The last-but-one gear of a strong steering servo is a wheel joined to a pinion; this is the wheel. Datum: its lower face, z up, mm.
- Driven by an 11-tooth pinion, module 0.3, 20 degrees, shift +0.4, with teeth from z -0.6 to 2.5. Centres 8.4, ratio 45:11.
- Tooth clearance: 0.025 at the pitch circle, as free play matters.
- The pinion that it drives comes from below: 11 teeth, module 0.4, shift +0.4, with a stub 4.92 across its tips and 2.2 long, round a pin.
- Above, a 0.3 shim and 0.2 of end play must fit under a bush flange at z 2.7.
- The case leaves a radius of 7.2.
- Torque 0.74 N m at stall, a third of it for long periods; shocks through the steering.
- Greased; 10,000 a year.

At stall the teeth carry 0.74 / 0.00675 = 110 N on module 0.3, and shocks come on top. That asks for case-hardened 16MnCr5. The blank is turned, the middle hole broached and the 45 teeth hobbed.

The wheel uses all the height there is: 2.7 less shim and end play leaves 2.2. With a shift of -0.4 to match the pinion, it is 13.9 across and clears the case by 0.27.

A round press fit would rely on friction alone. So the hole is toothed like the pinion's stub, tight on its tips and bearing on both flanks, with 0.1 free at the roots. The hole's gaps have parallel sides, so the stub's curved teeth bear only along a line where they are thickest, at a radius of 2.1. The torque makes 352 N there, or 18 N/mm on eleven lines of about 1.75 mm. With flanks curved to a radius of 0.38, that is a Hertz pressure of about 1,330 MPa at stall, which case-hardened steel stands.

The gaps are 0.76 wide, as measured after hardening, because a true involute tooth of this pinion is 0.761 thick on that line. Taken only from the tooth's thickness at the gap's two ends and its middle, they would be 0.743, and a hardened wheel can't give way by 0.018 at every tooth.

The hole's mouth is countersunk 0.2 wider than the stub, so the thin tooth tips find their gaps before the press force comes on.

The part in FreeCAD (millimetres):

```python
"""Third wheel, drawn upside down: z = 0 is its upper face, and the pinion's stub enters at z = 2.2, its lower face."""

import math
import FreeCAD as App
import Part
from FreeCAD import Vector


class Mesh:
    def __init__(self, pinion, wheel, module, shift, backlash):
        self.pinion = pinion
        self.wheel = wheel
        self.module = module
        self.shift = shift
        self.backlash = backlash


MESH_3 = Mesh(11, 45, 0.3, 0.4, 0.025)
MESH_4 = Mesh(11, 41, 0.4, 0.4, 0.02)  # the pinion pressed into this wheel, and the gear that it meets; this backlash isn't used here
PRESSURE_ANGLE = 20
WHEEL_3_W = 2.2
STUB_3_D = 4.9
SOCKET_ROOT_GAP = 0.1  # the stub is tight on its tips and bears on both flanks
SOCKET_GAP_W = 0.76  # between the parallel sides, after hardening; the stub's involute teeth are 0.761 at their thickest
SOCKET_MOUTH = 0.2  # the countersink, this much wider than the stub, meets the teeth's thin tips first and clocks them


def polar(r, angle):
    return Vector(r * math.cos(angle), r * math.sin(angle), 0)


def lead_in(d, way, size):
    """The chamfer at the mouth of a bore that runs up (way 1) or down (-1) from z = 0."""
    return Part.makeCone(d / 2 + size, d / 2, size, Vector(0, 0, 0), Vector(0, 0, way))


class Gear:
    def __init__(self, teeth, module, shift, backlash):
        self.teeth = teeth
        self.module = module
        self.shift = shift
        self.backlash = backlash


def pinion_of(mesh):
    return Gear(mesh.pinion, mesh.module, mesh.shift, 0)


def wheel_of(mesh):
    return Gear(mesh.wheel, mesh.module, -mesh.shift, mesh.backlash)


def tip_d(gear):
    return gear.module * (gear.teeth + 2 + 2 * gear.shift)


def root_d(gear):
    return gear.module * (gear.teeth - 2.5 + 2 * gear.shift)


def half_tooth(r, gear):
    """Half the angle that an involute tooth spans at radius r."""
    pressure = math.radians(PRESSURE_ANGLE)
    roll = math.acos(min(gear.module * gear.teeth / 2 * math.cos(pressure) / r, 1))
    thickness = math.pi / 2 + 2 * gear.shift * math.tan(pressure) - gear.backlash / gear.module
    return thickness / gear.teeth + (math.tan(pressure) - pressure) - (math.tan(roll) - roll)


def gear_outline(gear):
    """Spur teeth, the first one along +x."""
    root, tip, pitch = root_d(gear) / 2, tip_d(gear) / 2, 2 * math.pi / gear.teeth
    flank = [(r, half_tooth(r, gear)) for r in (root, (root + tip) / 2, tip)]
    arcs = []
    for at in (k * pitch for k in range(gear.teeth)):
        rising = [polar(r, at - half) for r, half in flank]
        falling = [polar(r, at + half) for r, half in reversed(flank)]
        arcs.append(Part.Arc(*rising))
        arcs.append(Part.Arc(rising[-1], polar(tip, at), falling[0]))
        arcs.append(Part.Arc(*falling))
        arcs.append(Part.Arc(falling[-1], polar(root, at + pitch / 2), polar(root, at + pitch - flank[0][1])))
    return Part.Face(Part.Wire([arc.toShape() for arc in arcs]))


def socket_corners(mesh, stub_d):
    """The toothed hole that takes a pinion's stub teeth."""
    gear = pinion_of(mesh)
    inner, outer = root_d(gear) / 2 + SOCKET_ROOT_GAP, stub_d / 2
    half = SOCKET_GAP_W / 2
    sides = [(inner, -half), (outer, -half), (outer, 0), (outer, half), (inner, half)]
    return [polar(r, 2 * math.pi * k / gear.teeth + math.asin(side / r)) for k in range(gear.teeth) for r, side in sides]


def socket(mesh, stub_d, depth):
    """What a wheel loses to the toothed hole, whose countersunk mouth lies at z = depth."""
    core = root_d(pinion_of(mesh))
    corners = socket_corners(mesh, stub_d)
    hole = Part.Face(Part.makePolygon(corners + corners[:1])).extrude(Vector(0, 0, depth))
    mouth = lead_in(core, -1, (stub_d + SOCKET_MOUTH - core) / 2).translated(Vector(0, 0, depth))
    return hole.fuse(mouth).removeSplitter()


mesh = MESH_3
width = WHEEL_3_W
next_mesh = MESH_4
stub_d = STUB_3_D

wheel = gear_outline(wheel_of(mesh)).extrude(Vector(0, 0, width))
wheel = wheel.cut(socket(next_mesh, stub_d, width))

result = wheel
Part.show(result)
```
